One pinion is to serve two places in a clockwork train, so 60,000 a year. It has 10 teeth, module 0.4, 20°. It presses on a 1.5 mm shaft and carries a wheel on one end.

Datum is the face that the carried wheel rests on. That wheel is 0.5 mm brass. Its hole is a 3.14 mm circle cut to a 2.64 mm square, and it must never turn on the pinion. In the first place a 40-tooth wheel drives the teeth between 1.2 and 2.0 mm from the datum, at 10 mm centres, with 10 N·mm on the pinion. In the second a 30-tooth wheel does so between 1.2 and 1.7 mm, at 8 mm centres, with 1.3 N·mm. Both driving wheels are cut with a profile shift of -0.25.

Beyond the teeth there is 3 mm of room from the datum. Each shaft is knurled under the pinion, and has a stop that the pinion is pressed up to. In the first place this is a 2 mm shoulder at the toothed end, 2.6 mm from the datum. In the second it is a 2.3 mm collar at the wheel's end, 0.75 mm from the datum. Light oil.

The first place sets the load: 10 N·mm at a 2 mm pitch radius is 5 N on one small tooth. That points to steel, headed from wire, pierced and hobbed.

Ten teeth at 20° are undercut, so I shift the profile by +0.25 to lessen it. The wheels' -0.25 cancels it, and both centre distances stay standard. The tips come to 4.96 mm.

The teeth run 2.6 mm, much longer than the mesh needs. The length gives the 1.47 mm bore a good hold on the shaft and keeps the carried wheel square. It ends on the first shaft's shoulder, as the staked head does on the second shaft's collar, so a change to either length shifts a wheel unless the stop moves too.

The wheel sits on a spigot, a 3.1 mm circle cut to a 2.6 mm square, so flats carry the torque instead of friction. It is smaller than the 3.2 mm tooth root, which lets the hob run out over it. Its end is staked to a 3.7 mm head, 0.25 mm high, that locks the wheel on.

The part in FreeCAD (millimetres):

```python
"""Pinion."""

import math
import FreeCAD as App
import Part
from FreeCAD import Vector

PLATE = 0.5
WIRE = 1.5
KNURL_GRIP = 0.03  # a hole is so much under its seat, and the knurl rolled on the seat adds to the grip
MODULE, PRESSURE_ANGLE, SHIFT, BACKLASH, PINION_ADDENDUM = 0.4, 20, 0.25, 0.06, 0.95
PINION_TEETH = 10
PINION_FACE, SPIGOT, SPIGOT_FLATS, STAKE, STAKE_HIGH = 2.6, 1.6, 1.1, 2.2, 0.25  # spigot, flats and staked head are so much wider than the shaft


def polar(radius, angle):
    return Vector(radius * math.cos(math.radians(angle)), radius * math.sin(math.radians(angle)), 0)


def flatted(diameter, across, height):
    """A cylinder cut to a square."""
    square = Part.makeBox(across, across, height, Vector(-across / 2, -across / 2, 0))
    return Part.makeCylinder(diameter / 2, height).common(square)


def gear_outline(teeth, shift, addendum=1):
    """Involute teeth with round roots, the first on +X."""
    pitch_r, pressure = MODULE * teeth / 2, math.radians(PRESSURE_ANGLE)
    base, root, tip = pitch_r * math.cos(pressure), pitch_r + MODULE * (shift - 1.25), pitch_r + MODULE * (shift + addendum)

    def involute(r):
        a = math.acos(min(base / r, 1))
        return math.tan(a) - a

    def half(r):
        return math.degrees((MODULE * (math.pi / 2 + 2 * shift * math.tan(pressure)) - BACKLASH) / (2 * pitch_r) + involute(pitch_r) - involute(r))

    edges = []
    for at in (360 * k / teeth for k in range(teeth)):
        rising, falling = [
            Part.Arc(*[polar(r, at + way * half(r)) for r in (base, (base + tip) / 2, tip)]).toShape()
            for way in (-1, 1)
        ]
        land = Part.LineSegment(polar(tip, at - half(tip)), polar(tip, at + half(tip))).toShape()
        gap = Part.Arc(polar(base, at + half(base)), polar(root, at + 180 / teeth), polar(base, at + 360 / teeth - half(base))).toShape()
        edges += [rising, land, falling, gap]
    return Part.Face(Part.Wire(edges))


shaft = WIRE

gear = gear_outline(PINION_TEETH, SHIFT, PINION_ADDENDUM).extrude(Vector(0, 0, -PINION_FACE))
spigot = flatted(shaft + SPIGOT, shaft + SPIGOT_FLATS, PLATE)
head = Part.makeCylinder((shaft + STAKE) / 2, STAKE_HIGH, Vector(0, 0, PLATE))
bore = Part.makeCylinder((shaft - KNURL_GRIP) / 2, PINION_FACE + PLATE + STAKE_HIGH + 2, Vector(0, 0, -PINION_FACE - 1))

result = gear.multiFuse([spigot, head]).cut(bore).removeSplitter()
Part.show(result)
```
